- Body of a motor's optical encoder: carries spindle bearings, lamp and circuit board in line. Datum: rear face of the motor housing, rearward positive.
- Housing: 52 mm bore in aluminium; three M3 threads on a 62 mm circle at 90°, 215° and 325°. A cover 75 mm inside goes over the base.
- Spindle: two bearings 10 × 19 × 5 at 2 to 7 and 13 to 18 mm, glued in under preload; a circlip 15 mm across ahead of them.
- Glass disc, 54 mm across, front face at 21 mm, read at 22 mm radius at 180°.
- Lamp: TO-46 can, 6 mm long, its top 1 mm from the glass, leads coming out sideways.
- Board: underside at 25 mm, M3 fixings on a 64 mm circle at 30°, 150° and 270°; located exactly, since one count is 0.008 mm.
- Up to 95 °C. 3,000 a year.

Posts, bearing boss and lamp seat all rise from one plate, which suits die-casting. A380 also expands like the aluminium housing round it. Only the fits, seating faces and holes are machined.

The plate is 4 mm thick and 74.4 mm across, with a 2 mm pilot in the housing's bore. The uneven screw pattern lets the encoder go on one way only. A 26 mm boss holds both bearings in a single bore, so they line up. The bore is 0.03 mm over the rings, for the glue, and a 17 mm hole ahead clears the circlip.

Three posts end at 25 mm, faced in one cut so that the board lies square to the spindle. Screws alone would let it shift, so two further posts are reamed for 2 mm dowels. The lamp's flange sits on the floor of a seat at 14 mm, which puts its top at 20 mm, 1 mm from the glass. A slot takes its index tab, and a 4 mm cross hole leads the wires out.

CAD program (FreeCAD, mm):

```python
"""Encoder base."""

import math
import FreeCAD as App
import Part
from FreeCAD import Vector

STOCK = 0.6  # on machined faces
CORE_DRAFT = 2
FRAME_AT = 20
M3_CLEAR = 3.4
TAP_DRILL = {3: 2.5, 4: 3.3, 5: 4.2, 6: 5, 8: 6.8}
SPIGOT_PLAY = 0.04
FRAME_L = 142
M3_THREAD_L = 8
M3_DRILL_L = 10
BRACKET_AT = FRAME_AT + FRAME_L
BRACKET_T = 10
HOUSING_AT = BRACKET_AT + BRACKET_T
HOUSING_L = 44.5
HOUSING_HOLE_D = 52
ENCODER_AT = HOUSING_AT + HOUSING_L
SMALL_BEARING = (10, 19, 5)  # 6800
GLUE_GAP = 0.03
BASE_D, BASE_T, BASE_PILOT_L, BASE_PCD = 74.4, 4, 2, 62
BASE_SCREW_ANGLES = (90, 215, 325)  # uneven, so that the encoder goes on one way only
BASE_BOSS_D, BASE_SEAT_Z, BASE_HOLE_D, BASE_RECESS_D, BASE_RECESS_Z = 26, 2, 17, 20, 0
POST_PCD, POST_D = 64, 6.5
DOWEL_D = 2
DOWEL_DEPTH = 5.5
DOWEL_POST_D = 5.5
DOWEL_ANGLES = (0, 240)
DOWEL_DRILL_D, DOWEL_DRILL_L = 1.9, 6.5
LAMP_L = 6
TRACK_R, LAMP_BOSS_D, LAMP_GAP, LAMP_SEAT_D, LAMP_SEAT_DEPTH, LAMP_SLOT_W = 22, 9, 1, 5.9, 1, 2
LAMP_HOLE_D, LAMP_HOLE_L, LAMP_WAY_D, LAMP_WAY_Z = 4.2, 10.5, 4, 7.5
SPINDLE_STEP_L = 1
SPINDLE_TABLE_T = 2
SMALL_WAVE = dict(d=18.8, bore=15.8, t=0.2, waves=3, room=1)  # 15 N of preload, which pushes the outer rings apart
DISTANCE_L = 5
SMALL_BEARING_AT = ENCODER_AT + BASE_SEAT_Z
SMALL_BEARING_SPAN = SMALL_BEARING[2] + DISTANCE_L + SMALL_WAVE["room"]
GLASS_AT = SMALL_BEARING_AT + SMALL_BEARING_SPAN + SMALL_BEARING[2] + SPINDLE_STEP_L + SPINDLE_TABLE_T
GLASS_T = 1
DETECTOR_H = 2.7
READ_GAP = 0.3
LAMP_TOP = GLASS_AT - ENCODER_AT - LAMP_GAP - LAMP_L + LAMP_SEAT_DEPTH
BOARD_AT = GLASS_AT + GLASS_T + READ_GAP + DETECTOR_H
POST_H = BOARD_AT - ENCODER_AT


def lean(height, degrees):
    return height * math.tan(math.radians(degrees))


def spun(x, y, degrees):
    c, s = math.cos(math.radians(degrees)), math.sin(math.radians(degrees))
    return x * c - y * s, x * s + y * c


def pattern(x, y, count, start=0):
    return [spun(x, y, start + 360 * k / count) for k in range(count)]


BASE_SCREWS = [spun(BASE_PCD / 2, 0, a) for a in BASE_SCREW_ANGLES]
DOWELS = [spun(POST_PCD / 2, 0, a) for a in DOWEL_ANGLES]
POSTS = pattern(POST_PCD / 2, 0, 3, 30)


def half_section(points):
    """Half a lengthwise section through (radius, z), to revolve."""
    corners = [Vector(r, 0, z) for r, z in points]
    return Part.Face(Part.makePolygon(corners + corners[:1]))


def bosses(places, d, top):
    """Drafted bosses on the plate, of diameter d at the top."""
    height = top - BASE_T
    return [Part.makeCone(d / 2 + lean(height, 1.5), d / 2, height, Vector(x, y, BASE_T)) for x, y in places]


def holes(places, d, top, depth):
    return [Part.makeCylinder(d / 2, depth, Vector(x, y, top - depth)) for x, y in places]


BASE_TOP = BASE_SEAT_Z + SMALL_BEARING_SPAN + SMALL_BEARING[2]
BASE_PILOT_R = (HOUSING_HOLE_D - SPIGOT_PLAY) / 2
BASE_FACE = [(BASE_PILOT_R - 0.3, -BASE_PILOT_L), (BASE_PILOT_R, -BASE_PILOT_L + 0.3), (BASE_PILOT_R, 0)]
BASE_SEAT_R = (SMALL_BEARING[1] + GLUE_GAP) / 2
BASE_BORE = [(BASE_SEAT_R + 0.3, BASE_TOP), (BASE_SEAT_R, BASE_TOP - 0.3), (BASE_SEAT_R, BASE_SEAT_Z), (BASE_HOLE_D / 2, BASE_SEAT_Z), (BASE_HOLE_D / 2, BASE_RECESS_Z)]

# Plate, pilot and bearing boss
base = half_section([
    (BASE_RECESS_D / 2 + 0.3, -BASE_PILOT_L),
    *BASE_FACE,
    (BASE_D / 2 - lean(STOCK, CORE_DRAFT), 0),
    (BASE_D / 2 - lean(BASE_T + STOCK, CORE_DRAFT), BASE_T),
    (BASE_BOSS_D / 2 + lean(BASE_TOP - BASE_T, 1.5), BASE_T),
    (BASE_BOSS_D / 2, BASE_TOP),
    *BASE_BORE,
    (BASE_RECESS_D / 2, BASE_RECESS_Z),
]).revolve(Vector(0, 0, 0), Vector(0, 0, 1), 360)
recess_corner = [
    e for e in base.Edges
    if isinstance(e.Curve, Part.Circle)
    and abs(e.Curve.Radius - BASE_RECESS_D / 2) < 1e-6
    and abs(e.Curve.Center.z - BASE_RECESS_Z) < 1e-6
]
base = base.makeFillet(0.8, recess_corner)

# The posts are cast higher by STOCK and faced to POST_H
faced = 2 * lean(STOCK, 1.5)
base = base.multiFuse(
    bosses(POSTS, POST_D + faced, POST_H)
    + bosses(DOWELS, DOWEL_POST_D + faced, POST_H)
    + bosses([(-TRACK_R, 0)], LAMP_BOSS_D, LAMP_TOP)
).removeSplitter()

cuts = []
for d, depth in ((3, M3_THREAD_L), (TAP_DRILL[3], M3_DRILL_L)):
    cuts += holes(POSTS, d, POST_H, depth)
cuts += holes(BASE_SCREWS, M3_CLEAR, BASE_T, BASE_T)
for d, depth in ((DOWEL_D, DOWEL_DEPTH), (DOWEL_DRILL_D, DOWEL_DRILL_L)):
    cuts += holes(DOWELS, d, POST_H, depth)
# The LED's flange sits on the floor of a seat, its index tab in a slot
cuts += holes([(-TRACK_R, 0)], LAMP_SEAT_D, LAMP_TOP, LAMP_SEAT_DEPTH)
cuts.append(Part.makeBox(LAMP_SLOT_W, LAMP_BOSS_D, LAMP_SEAT_DEPTH, Vector(-TRACK_R - LAMP_SLOT_W / 2, 0, LAMP_TOP - LAMP_SEAT_DEPTH)))
cuts += holes([(-TRACK_R, 0)], LAMP_HOLE_D, LAMP_TOP, LAMP_HOLE_L)
cuts.append(Part.makeCylinder(LAMP_WAY_D / 2, LAMP_BOSS_D, Vector(-TRACK_R, 0, LAMP_WAY_Z), Vector(-1, 0, 0)))
for tool in cuts:
    base = base.cut(tool)

result = base.removeSplitter()
Part.show(result)
```
